A loose heat sink on a module cage must be pressed down with 5 to 15 N when a module lifts it by 0.35 mm, and must survive a lift of 0.75. Taking y from the cage's front face, z from the roof's top and x from the port's middle, the sink offers bare ledges at z 1.4, from y 8.5 to 12.4 and 46.4 to 51.3, with pins between them out to x ±7.9 and up to z 5.5; the roof has forward-pointing hooks 1.8 wide rooted at x ±4, y 5.6, which reach to y 4.6 with 0.25 under them, and the rear wall, its face at y 55.25, has barbs 1.3 wide at x ±2.8 whose lower ends are at z -4.9 and stand out 0.33. The flange round the cage's mouth reaches back to y 3. An identical port lies 19 to the side, light pipes run lengthwise above z 1.6 between x ±1.85 and ±4.2, it must come off for repair, and 200,000 a year are needed.

Spring force over so little travel, in a frame that must pass round the pins, points to thin spring strip: stainless 301, 0.2 thick, stamped in a progressive die and passivated.

Two rails run outside the pins with 0.35 to spare, and upturned lips stiffen them. A cross member joins them at each end, cut down to z 1.6 between the arms so that the light pipes pass.

Four arms, 2.2 wide, reach inward and down to the ledges. They are bent further than they sit, which gives the load: an estimated 5.5 N at a lift of 0.35 and 8.5 N at 0.75, both to be tested. Slits running down the rear leg soften the rear arms.

In front, a toe with two windows slides under the roof's hooks. Behind, the leg snaps over the barbs and can be unlatched again. The ends of the slits are the most stressed places at full lift.

The model, in CadQuery:

```python
"""Clip, drawn as it sits with the sink down. Free, its front arms point 13 degrees further down, its rear arms 10 and its toe 5.

y runs rearward from the cage's front face, z up from the underside of the cage's floor, so that the roof's top is at ROOF_Z.
The tie that joins the rails during stamping, and is then cut out, isn't drawn.
"""

from math import cos, radians, sin, tan
import cadquery as cq

PORT_H = 8.9
SIDES = (-1, 1)
T = 0.25  # cage sheet
ROOF_Z = PORT_H + 2 * T
REAR_Y = 55.25
PLAY, CORNER = 0.05, 0.15  # from a hook's bend forward to the edge of its window; punched corners
BARB_W = 1.3
BARB_WINDOW = 1.7
LEDGE_Z = 10.8
CLIP_T, CLIP_W, CLIP_Z, CLIP_Y, CLIP_LEAN = 0.2, 16.5, 12.35, 6.7, 20
CLIP_R, LIP_R = 4 * CLIP_T, 6 * CLIP_T  # least radii across and along the strip's grain
BAR_Z, BAR_R = (10.1, 11), 0.5  # lower and upper edge of the cross members
RAIL_X, RAIL_Y = CLIP_W / 2, (10.6, 50.7)  # inner edges, 0.35 clear of the pins
LIP_X, LIP_Y, LIP_L, LIP_ANGLE = 8.82, (9, 53.2), 0.57, 30  # low lips, for that radius
ARM_X, ARM_W, ARM_SLIT, ARM_ANGLE, ARM_FOOT = 5.6, 2.2, 0.5, 45, 0.9
ARM_FLAT = (3, 3.8)  # front and rear
TOE_W, TOE_Y, CLIP_PLAY = 14.6, 3.6, 0.1
HOOK_X, HOOK_Y, HOOK_W, HOOK_L, HOOK_H = 4, 5.6, 1.8, 1.2, 0.5  # lanced from the roof, through windows in the toe
LEG_LEAN, LEG_END_Z, LEG_SLIT_Z, LEG_BARB_X, LEG_CATCH_Z = 2.5, 3.5, 9.5, 2.8, 4.5  # only its end bears on the rear wall


def strip(plane, points, radius):
    """Section of a bent strip, from the corners of its middle line and its inside radius."""
    points = [cq.Vector(*p) for p in points]
    ways = [(b - a).normalized() for a, b in zip(points, points[1:])]
    normals = [cq.Vector(-w.y, w.x) * (CLIP_T / 2) for w in ways]
    middle = radius + CLIP_T / 2

    # start, middle and end of each bend, with the normals there
    bends = []
    for i, corner in enumerate(points[1:-1]):
        half = ways[i].getAngle(ways[i + 1]) / 2
        inward = (ways[i + 1] - ways[i]).normalized()
        bends.append([
            (corner - ways[i] * (middle * tan(half)), normals[i]),
            (corner + inward * (middle / cos(half) - middle), (normals[i] + normals[i + 1]).normalized() * (CLIP_T / 2)),
            (corner + ways[i + 1] * (middle * tan(half)), normals[i + 1]),
        ])

    # out along one face of the strip and back along the other
    start = points[0] + normals[0]
    outline = plane.moveTo(start.x, start.y)
    there = (1, bends, [points[-1] + normals[-1], points[-1] - normals[-1]])
    back = (-1, [bend[::-1] for bend in bends[::-1]], [points[0] - normals[0]])
    for side, arcs, ends in (there, back):
        for arc in arcs:
            a, b, c = [p + n * side for p, n in arc]
            outline = outline.lineTo(a.x, a.y).threePointArc(b, c)
        for end in ends:
            outline = outline.lineTo(end.x, end.y)
    return outline.close()


def band(points, x, width):
    """A bent strip whose middle line runs through points (y, z) at x."""
    return strip(cq.Workplane("YZ", origin=(x, 0, 0)), points, CLIP_R).extrude(width / 2, both=True)


def punch(places, width, height, corner, y0, y1):
    """Round-cornered punches from y0 to y1, with the middles of their lower edges at places (x, z)."""
    return (
        cq.Workplane("XZ", origin=(0, y0, 0))
        .pushPoints([(x, z + height / 2) for x, z in places])
        .rect(width, height)
        .extrude(y0 - y1)
        .edges("|Y")
        .fillet(corner)
    )


def clip_front(z):
    """The point (y, z) in the middle of the clip's leaning front member."""
    return CLIP_Y - (CLIP_Z - CLIP_T / 2 - z) * tan(radians(CLIP_LEAN)), z


def clip_rear(z):
    """The same for its leg."""
    return REAR_Y + CLIP_T / 2 + (z - LEG_END_Z) * tan(radians(LEG_LEAN)), z


top, toe, ledge = CLIP_Z - CLIP_T / 2, ROOF_Z + CLIP_T / 2, LEDGE_Z + CLIP_T / 2
run, lip = (top - ledge) / tan(radians(ARM_ANGLE)), radians(LIP_ANGLE)
rear, slit_x = clip_rear(top)[0], ARM_X + (ARM_W + ARM_SLIT) / 2

# frame: the front member with its toe, and the rear one, which runs on as the leg
clip = band([clip_front(BAR_Z[0]), (CLIP_Y, top), (rear, top), clip_rear(LEG_END_Z)], 0, CLIP_W)
clip = clip.union(band([clip_front(BAR_Z[1]), clip_front(toe), (TOE_Y, toe)], 0, TOE_W))

# both are cut down between the arms, and round-ended slits part the arms from the rails
clip = clip.cut(punch([(0, BAR_Z[1])], 2 * ARM_X - ARM_W, CLIP_Z, BAR_R, 0, rear + CLIP_T))
clip = clip.cut(
    punch([(s * slit_x, BAR_Z[1]) for s in SIDES], ARM_SLIT, CLIP_Z, ARM_SLIT / 2 - 0.01, 0, rear + CLIP_T)
)

# the slits run on down the leg, which softens the rear arms; windows for the rear wall's barbs
clip = clip.cut(
    punch([(s * slit_x, LEG_SLIT_Z) for s in SIDES], ARM_SLIT, CLIP_Z, ARM_SLIT / 2 - 0.01, REAR_Y - 1, REAR_Y + 1)
)
clip = clip.cut(
    punch(
        [(s * LEG_BARB_X, LEG_CATCH_Z) for s in SIDES],
        BARB_W + 2 * CLIP_PLAY, BARB_WINDOW, CORNER, REAR_Y - 1, REAR_Y + 1,
    )
)

# two rails with upturned lips
for s in SIDES:
    section = [(s * RAIL_X, top), (s * LIP_X, top), (s * (LIP_X + LIP_L * cos(lip)), top + LIP_L * sin(lip))]
    rail = strip(cq.Workplane("XZ", origin=(0, LIP_Y[0], 0)), section, LIP_R).extrude(LIP_Y[0] - LIP_Y[1])
    clip = clip.union(rail)
window = (
    cq.Workplane("XY", origin=(0, RAIL_Y[0], top))
    .box(2 * RAIL_X, RAIL_Y[1] - RAIL_Y[0], 2 * CLIP_T, centered=(True, False, True))
    .edges("|Z")
    .chamfer(RAIL_X - slit_x)
)
window = window.union(
    cq.Workplane("XY", origin=(0, CLIP_Y + 2, top))
    .box(2 * slit_x, rear - CLIP_Y - 4, 2 * CLIP_T, centered=(True, False, True))
)
clip = clip.cut(window)

# four spring arms, with their feet on the sink's ledges
for y, way, flat in (CLIP_Y, 1, ARM_FLAT[0]), (rear, -1, ARM_FLAT[1]):
    arm = [(y + way * u, z) for u, z in ((1, top), (flat, top), (flat + run, ledge), (flat + run + ARM_FOOT, ledge))]
    for s in SIDES:
        clip = clip.union(band(arm, s * ARM_X, ARM_W))

# windows in the toe, whose front edges the arms' pull keeps under the roof's hooks
for s in SIDES:
    clip = clip.cut(
        cq.Workplane("XY", origin=(s * HOOK_X, HOOK_Y - HOOK_H - PLAY, ROOF_Z))
        .box(HOOK_W + 2 * CLIP_PLAY, HOOK_L + HOOK_H, BAR_Z[0] - ROOF_Z, centered=(True, False, False))
    )

result = clip
```
